On the deck of a survey drone, this part covers a flight computer, 42 × 64 × 19.5 mm at the centre, and two inertial units, 26.5 × 34 × 20 mm at x = ±50 mm, which together give off 6 W. Four posts, 10 mm high with M3 threads, stand at x = ±62, y = 38 and x = ±62, y = -32 mm; antenna leads of 2.4 mm come in at deck level at x = 4 on the front (-y) and x = ±36 mm at the rear. Folding masts stand round it, so it must stay within 100 mm of the centre. It sits in rotor wash outdoors, comes off for service, and is needed 4,000 times a year.

The cover carries only itself, so a thin moulded shell in PC-ABS is enough. A dome, 183 mm across and 43 mm high with a 2 mm wall, is stiff without ribs and draws straight off its core. Its radius of 91.5 mm keeps it inside the masts, and it leaves about 10 mm over the inertial units' outer corners for leads.

Each screw goes down a well to a 2 mm floor that rests on the post. The screws are therefore short, and the dome is not bent when they are tightened. The posts' uneven spacing lets the cover fit only one way round.

The leads enter by three notches in the rim, 8 mm high. Three groups of five slots in the shoulder let warm air out. The slots lie within the rim's inner diameter and taper, so the mould's core forms them without slides.

The part in FreeCAD (millimetres):

```python
"""Top cover."""

import math
import FreeCAD as App
import Part
from FreeCAD import Vector


def polar(radius, degrees):
    return radius * math.cos(math.radians(degrees)), radius * math.sin(math.radians(degrees))


CLEAR = {2: 2.4, 2.5: 2.9, 3: 3.4, 4: 4.5, 5: 5.5}
DRAFT = 1
CORE_DRAFT = 3
PDB_POST = 10
COVER_D, COVER_H, COVER_WALL = 183, 43, 2
COVER_ROWS = [(COVER_D / 2, 0, 0), (85.5, 16.8, 32), (72.9, 29, 57), (54.8, 37.1, 73), (32.2, 41.3, 83), (8, COVER_H, 89)]  # radius, z, rise of the skin's normal
COVER_VENTS, VENT_SLOTS, VENT_STEP, VENT_RS, VENT_W, VENT_TOP = (-45, -135, 90), 5, 3.8, (79.2, 88.4), 4.2, 30
COVER_SCREWS, COVER_NOTCHES = [(x, y) for x in (62, -62) for y in (38, -32)], [(4, -1), (36, 1), (-36, 1)]  # uneven, so that the cover fits one way
Z = Vector(0, 0, 1)


def oblong(xs, ys, z):
    """A rectangular wire at height z."""
    corners = [Vector(xs[0], ys[0], z), Vector(xs[1], ys[0], z), Vector(xs[1], ys[1], z), Vector(xs[0], ys[1], z)]
    return Part.makePolygon([*corners, corners[0]])


def span(width, middle=0):
    return middle - width / 2, middle + width / 2


def cover_body(inset):
    """A round shoulder that runs into a shallow crown."""
    circles = []
    for radius, z, rise in COVER_ROWS:
        dr, dz = polar(inset, rise)
        circles.append(Part.Wire(Part.makeCircle(radius - dr, Vector(0, 0, z - dz))))
    return Part.makeLoft(circles, True, False, False, 8)


def cover_openings():
    """Vent slots in the shoulder, and the notches that the antenna leads pass."""
    openings = []
    inset = VENT_TOP * math.tan(math.radians(CORE_DRAFT))
    slot = Part.makeLoft([
        oblong(VENT_RS, span(VENT_W), 0),
        oblong((VENT_RS[0] + inset, VENT_RS[1] - inset), span(VENT_W - 2 * inset), VENT_TOP),
    ], True, True)
    for angle in (middle + VENT_STEP * (k - VENT_SLOTS // 2) for middle in COVER_VENTS for k in range(VENT_SLOTS)):
        openings.append(slot.rotated(Vector(0, 0, 0), Z, angle))
    for x, side in COVER_NOTCHES:
        y = side * cover_rim(x) - 12
        corners = [Vector(x - 6.4, y, 0), Vector(x + 6.4, y, 0), Vector(x + 6, y, 8), Vector(x - 6, y, 8)]
        notch = Part.Face(Part.makePolygon([*corners, corners[0]])).extrude(Vector(0, 24, 0))
        top_edges = [e for e in notch.Edges if e.CenterOfMass.z > 7.9 and abs(e.Length - 24) < 0.001]
        openings.append(notch.makeFillet(3, top_edges))
    return openings


def cover_rim(x):
    return math.sqrt(COVER_D**2 / 4 - x**2)


def make_top_cover():
    """A smooth dome. Its screws go down wells into posts on the upper plate."""
    cover = cover_body(0).cut(cover_body(COVER_WALL))
    cover = cover.cut(cover_openings())
    post_limit = cover_body(COVER_WALL / 2)
    cover = cover.fuse([Part.makeCone(4.9, 5.6, COVER_H, Vector(x, y, PDB_POST)).common(post_limit) for x, y in COVER_SCREWS])
    holes = [Part.makeCylinder(CLEAR[3] / 2, COVER_WALL, Vector(x, y, PDB_POST)) for x, y in COVER_SCREWS]
    cover = cover.cut(holes)
    well_top = 6.6 / 2 + COVER_H * math.tan(math.radians(DRAFT))
    wells = [Part.makeCone(6.6 / 2, well_top, COVER_H, Vector(x, y, PDB_POST + COVER_WALL)) for x, y in COVER_SCREWS]
    return cover.cut(wells)


result = make_top_cover()
Part.show(result)
```
